At the tip of a light rotating arm, this piece joins the tube to the flat bracket that carries a flapping head. The bracket's face is the datum, and distances run inward along the arm.

- Bracket: 16 wide and 3 thick, with a central M4 bolt and 2 mm dowels, 6 long, at 5.3 on each side. The dowels must stop the head from rolling.
- Tube: 14 outside, 1 wall, drawn bore. Its end face stands at 26.
- The tube has a 2 mm dowel hole right across at 38, and clearance holes for M3 at 53 and 61 on one side. These holes run at right angles to the line between the bracket's dowels.
- Leads: two, 1.3 thick, lie on top of the tube, opposite the M3 holes. A heat-shrink sleeve from 26 to 49 holds them there and covers the tube's dowel. Between sleeve and bracket they bend round this piece to reach the head.
- The wing hinge is 133 beyond the bracket's face. A hand may knock it sideways with 20 N.
- The head shakes at 10 to 30 Hz, and nothing may work loose.
- Annual quantity: 2.

All its diameters lie on one axis, so the piece is turned from 6061 bar in two chuckings. A 40 mm plug, 11.8 mm across, enters the tube's 12 mm drawn bore without needing that bore to be machined. A 14 mm shoulder meets the tube's end and sets the length.

That fit has play, so it does not locate the head. A 2 mm dowel across tube and plug, in a hole reamed through both together, sets the roll, and two M3 screws draw the plug against the tube's wall. At the other end, a 15 mm face gives the bracket a flat seat, with an M4 thread 10 mm deep and two reamed dowel holes. The M4 bolt and both M3 screws go in with thread lock, so that the head's shaking does not loosen them.

Between the two is a neck of 10 mm, which leaves the leads room to pass round. The 20 N knock acts 157 mm from its inner end: 20 × 157 / 98 mm³ = 32 MPa, far below the alloy's yield.

The part in build123d (millimetres):

```python
"""Arm adapter."""

from build123d import *

PITCH = {2: 0.4, 2.5: 0.45, 3: 0.5, 4: 0.7, 5: 0.8, 6: 1, 8: 1.25}  # ISO metric coarse
LEAD_IN = 0.3  # chamfer on small fits
EDGE = 0.5  # chamfer on large pieces
DOWEL_D = 2
BRACKET_T = 3
BRACKET_DOWELS, BRACKET_DOWEL_L = (-5.3, 5.3), 6  # beside its bolt
ADAPTER_D, ADAPTER_L, NECK_D, NECK_L, ADAPTER_SEAT = 15, 14, 10, 10, 26
ADAPTER_PLUG, ADAPTER_THREAD = 40, 10
ADAPTER_PIN = 12  # a dowel through tube and adapter, under the sleeve
ARM_D, ARM_WALL = 14, 1
ARM_SCREWS = (27, 35)  # from the tube's outer end, underneath


def core(m):
    """Tap drill for an M thread."""
    return {8: 6.8}.get(m, round(m - PITCH[m], 2))


def drilled(m, depth):
    """Depth of the tap drill under a blind thread."""
    return depth + 3 * PITCH[m]


def steps(*lengths):
    """Half section of a turned piece about z, from lengths (diameter, from z, to z)."""
    with BuildSketch(Plane.XZ) as section:
        for d, low, high in lengths:
            with Locations((0, low)):
                Rectangle(d / 2, high - low, align=Align.MIN)
    return section.sketch


def rims(piece, *spots):
    """The round edges about z at (diameter, z)."""
    rounds = piece.edges().filter_by(GeomType.CIRCLE)
    return [e for e in rounds for d, z in spots if abs(2 * e.radius - d) < 0.1 and (e.arc_center - Vector(0, 0, z)).length < 0.01]


def reamed(d, depth=None):
    """A reamed hole with its lead-in, at the current locations."""
    CounterSinkHole(d / 2, d / 2 + LEAD_IN, depth, 90)


def side(radius, angle, z):
    """A place on a round piece, facing outward."""
    return Rot(0, 0, angle) * Pos(radius, 0, z) * Rot(0, 90, 0)


ADAPTER_PLUG_D = ARM_D - 2 * ARM_WALL - 0.2  # goes into the tube's raw bore
ADAPTER_DOWEL_DEPTH = BRACKET_DOWEL_L - BRACKET_T + 1

neck_end, end = ADAPTER_L + NECK_L, ADAPTER_SEAT + ADAPTER_PLUG
with BuildPart() as adapter:
    revolve(steps((ADAPTER_D, 0, ADAPTER_L), (NECK_D, ADAPTER_L, neck_end), (ARM_D, neck_end, ADAPTER_SEAT), (ADAPTER_PLUG_D, ADAPTER_SEAT, end)), Axis.Z)
    chamfer(rims(adapter, (ADAPTER_D, 0), (ADAPTER_PLUG_D, end)), EDGE)
    Hole(4 / 2, ADAPTER_THREAD)
    Hole(core(4) / 2, drilled(4, ADAPTER_THREAD))
    with Locations(*[side(0, 90, ADAPTER_SEAT + z) for z in ARM_SCREWS]):
        Hole(3 / 2)
    with Locations(side(0, 90, ADAPTER_SEAT + ADAPTER_PIN)):
        Hole(DOWEL_D / 2)
    with Locations(*[Pos(x, 0, 0) * Rot(180, 0, 0) for x in BRACKET_DOWELS]):
        reamed(DOWEL_D, ADAPTER_DOWEL_DEPTH)

result = adapter.part
```
